Two etchant tanks stand side by side in a plastic bay. Three air-operated valves need a common support across the bay, above the tanks.
- Side walls: 12 mm PP, 594 mm apart. Each has an upright groove 3 mm deep and 12.4 mm wide, open at the top and ending 64 mm below it, and 5.5 mm holes 12 and 40 mm below its top edge.
- Valves: bodies 44 mm deep, their tops level with the walls. Each has two 5.5 mm through holes, 6 and 34 mm below its top. Measured to the right from the bay's middle, two sit behind the support at -149 and +151 mm, one in front at +1 mm.
- A PP duct bracket, 40 mm wide, is welded to the front at +86 mm and laps the top 18 mm.
- Load: 1 kg for each valve, 1 kg for the duct.
- The tanks lift out upward, so the support must come out too.
- HF and HCl vapour.
- 40 a year.

The support must span 594 mm, carry valves on both faces and come out for the tanks. I rout it from 12 mm PP sheet, which withstands the vapour and can be welded to the duct bracket.

It stands on edge, 60 mm high. All 40 N taken at mid-span bend it 40 × 594³ / (48 × 1,300 × 216,000) = 0.6 mm before creep. Laid flat, the same strip would bend 25 times as far.

Its length of 600 mm fills both grooves. Each end has two M5 threads, 21 mm deep, for screws through the walls. A welded beam would have to be cut out to free a tank.

Six M5 threads go right through the face. M5 x 55 screws pass the 44 mm valve bodies and enter 11 mm, so no tip stands out behind.

A recess 3 mm deep at the top edge locates the duct bracket. It is 48 mm long for a 40 mm bracket, because the cutter leaves round corners.

The model, in FreeCAD:

```python
"""Valve beam, drawn as seen from the front: x to the right, y up, z toward the viewer.
The origin is the middle of its rear face, 30 below the walls' top edge."""

import FreeCAD as App
import Part
from FreeCAD import Vector

X = Vector(1, 0, 0)
SHEET = 12
HOUSING, HOUSING_PLAY, HOUSING_R = 3, 0.2, 4  # the grooves and rebates that locate welded plates
BAY_X0 = -50
BAY_X1 = 568
BAY_TOP = 815
BAY_W, BAY_MID = BAY_X1 - BAY_X0 - 2 * SHEET, (BAY_X0 + BAY_X1) / 2
BEAM_H = 60
BEAM_SCREW_ZS = (775, 803)
BEAM_SCREW_HOLE = 21
TANK_XS = (410, 110)
TWIN_SCREW_ZS = (-6, -34)
WATER_X = sum(TANK_XS) / 2
DUCT_X1 = 345
REST_W = 40
REST_LAP = 18


def bore(d, at, way, depth):
    return Part.makeCylinder(d / 2, depth, at, way)


def holes(d, spots, top=SHEET, depth=None):
    """Holes from the face z = top downward, as far as z = 0 if no depth is given."""
    return [bore(d, Vector(x, y, top), Vector(0, 0, -1), depth or top) for x, y in spots]


def slab(width, height, z0=0, z1=SHEET, radius=0, at=(0, 0)):
    corner = Vector(at[0] - width / 2, at[1] - height / 2, z0)
    box = Part.makeBox(width, height, z1 - z0, corner)
    if not radius:
        return box
    uprights = [e for e in box.Edges if e.BoundBox.ZLength > (z1 - z0) / 2]
    return box.makeFillet(radius, uprights)


def housing_size(width, height):
    """A housing is longer than its plate by the corners that the cutter leaves."""
    ends = (HOUSING_R, HOUSING_PLAY) if width > height else (HOUSING_PLAY, HOUSING_R)
    return width + 2 * ends[0], height + 2 * ends[1]


def housing(x, y, width, height, face=SHEET, deep=HOUSING):
    low = max(face - deep, 0)
    return slab(*housing_size(width, height), low, low + deep, HOUSING_R, (x, y))


BAY_SPAN = BAY_W + 2 * HOUSING
BEAM_END_HOLES = [(Vector(side * BAY_SPAN / 2, z - BAY_TOP + BEAM_H / 2, SHEET / 2), X * -side) for side in (-1, 1) for z in BEAM_SCREW_ZS]

cuts = holes(5, [(x - BAY_MID, BEAM_H / 2 + z) for x in (*TANK_XS, WATER_X) for z in TWIN_SCREW_ZS])
for at, way in BEAM_END_HOLES:
    cuts.append(bore(5, at, way, BEAM_SCREW_HOLE))
cuts.append(housing(DUCT_X1 - BAY_MID, BEAM_H / 2, REST_W, 2 * REST_LAP))

result = slab(BAY_SPAN, BEAM_H).cut(cuts).removeSplitter()
Part.show(result)
```
